Each front paw of our dog robot needs a pad that visitors recognise at once: a heel and toes, cream against orange. It goes on the paw's front, which is a cylinder of 94 mm radius about a horizontal axis. The paw is 154 mm wide, and the curve runs from facing straight ahead to facing straight up.

Centre the pad 80 mm from the paw's inner edge and aim it 36 degrees upward. It must not overhang the paw's sides. It is glued on, gets touched a lot and carries no load beyond that. The same piece should serve left and right. Two a year.

A cushioned surface on one side and a cylinder on the other suit printing in PA12 powder, then painting. Nothing at two a year would pay for a mould.

Seen from the front, it is a 100 x 86 mm heel merged with three round toes, 136 mm wide and 128 mm high overall. That stays inside the paw's 154 mm. The outline is symmetrical, so one piece fits both paws. The rim is rounded by 5 mm, and a softer cushion stands 3 mm proud on the heel and on each toe, so the paw print still reads in flat light.

Across the middle the back is cut to the paw's 94 mm radius, which gives the glue face. Beyond that it is flat, so the tip of the middle toe stands up to 18 mm off the curve. Behind each cushion the back is hollowed, leaving 6 mm, which avoids thick lumps of nylon.

CAD program (CadQuery, mm):

```python
"""Paw pad. x is the axis of the paw's curve, z points out of the paw."""

import cadquery as cq

PAW_R = 94
PAD_BACK, PAD_FACE, PAD_RAISE = 80, 102, 3  # from the centre of the paw's curve
PAD_TOES = [(-38, 24, 30, 10, 20), (0, 46, 25, 10, 0), (38, 24, 30, 10, -20)]  # x, y, radius, stretch, turn
PAD_HEEL = (100, 86, 32, -14)  # wide, high, corner, centre
PAD_BORDER, PAD_ROUND = 9, 5
FAR = 1000


def pad_cushions(z, height):
    wide, high, _, centre = PAD_HEEL
    flat = (
        cq.Workplane("XY", origin=(0, 0, z))
        .pushPoints([(0, centre - 1.5 * PAD_BORDER)])
        .slot2D(wide - 3.5 * PAD_BORDER, high - 5 * PAD_BORDER)
    )
    for x, y, radius, long, turn in PAD_TOES:
        length = 2 * (radius - PAD_BORDER)
        flat = flat.pushPoints([(x, y)]).slot2D(length, length - long, 90 + turn)
    return flat.extrude(height)


wide, high, corner, centre = PAD_HEEL
pad = (
    cq.Workplane("XY", origin=(0, centre, PAD_BACK))
    .rect(wide, high)
    .extrude(PAD_FACE - PAD_BACK)
    .edges("|Z")
    .fillet(corner)
)
for x, y, radius, *_ in PAD_TOES:
    pad = pad.union(cq.Workplane("XY", origin=(x, y, PAD_BACK)).circle(radius).extrude(PAD_FACE - PAD_BACK))
pad = pad.faces(">Z").edges().fillet(PAD_ROUND)
pad = pad.union(pad_cushions(PAD_FACE, PAD_RAISE))
pad = pad.faces(">Z").edges().fillet(PAD_RAISE - 0.5)
pad = pad.cut(pad_cushions(PAD_BACK, PAD_FACE - PAD_BACK - PAD_RAISE))  # hollow behind each cushion
pad = pad.cut(cq.Workplane("YZ").circle(PAW_R).extrude(FAR / 2, both=True))

result = pad
```
